On each side of our stretcher trailer is a handle, by which two people lift it over a ditch with the casualty aboard. This part is the piece that the hands hold.

At both ends it is welded to a corner piece of 20 mm square steel tube, which slopes away downward at 45°. The centre lines of bar and corner pieces meet 340 mm apart. The joints should be flush all round, so that gloves and blankets don't catch.

The loaded trailer weighs 160 kg, so reckon with 800 N upward on one handle, at worst in the middle of the bar. It gets wet, and it is painted after welding. Yearly need: 200.

A hand has to close round this bar and two hands should fit side by side, so I keep it straight and slim. It is 20 mm square tube with a 2 mm wall, the same outside size as the corner pieces, so that the welds can run flush.

Each end is sawn at 22.5°, half of the 45° turn. The cut faces of bar and corner are then equal and meet edge to edge. The top side comes out 348 mm long and the underside 332 mm.

If the corners gave no help, 800 N in the middle would bend it with 800 × 340 / 4 = 68 N m. At a section modulus of about 690 mm³ that is 98 MPa, well inside S235. Solid bar would only add weight. Welding closes the tube, so a 4 mm vent goes through the underside, 20 mm from one end, where the bending is small.

The part in CadQuery (millimetres):

```python
"""Grip bar."""

import math
import cadquery as cq

TUBE_WALL = 2
TUBE_R = 4
VENT_D = 4
GRIP = 20
GRIP_WALL = 2
GRIP_SPAN = 470
GRIP_CORNER = 65
GRIP_MITRE = 22.5


def bar(length, size, r):
    return (
        cq.Workplane("YZ", origin=(-size, 0, 0))
        .rect(size, size)
        .extrude(length + 2 * size)
        .edges("|X")
        .fillet(r)
    )


def box_section(length, size, wall, r=TUBE_R):
    bore = (
        cq.Workplane("YZ", origin=(-size, 0, 0))
        .rect(size - 2 * wall, size - 2 * wall)
        .extrude(length + 2 * size)
        .edges("|X")
        .fillet(r - wall)
    )
    return bar(length, size, r).cut(bore)


size = GRIP
wall = GRIP_WALL
length = GRIP_SPAN - 2 * GRIP_CORNER
mitres = (-GRIP_MITRE, GRIP_MITRE)

a, b = (size * math.tan(math.radians(m)) for m in mitres)
mitred = (
    cq.Workplane("XZ")
    .polyline([(-a, -size), (length - b, -size), (length + b, size), (a, size)])
    .close()
    .extrude(size, both=True)
)
vent = (
    cq.Workplane("XY", origin=(GRIP, 0, -size / 2))
    .circle(VENT_D / 2)
    .extrude(TUBE_WALL)
)

result = box_section(length, size, wall).intersect(mitred).cut(vent)
```
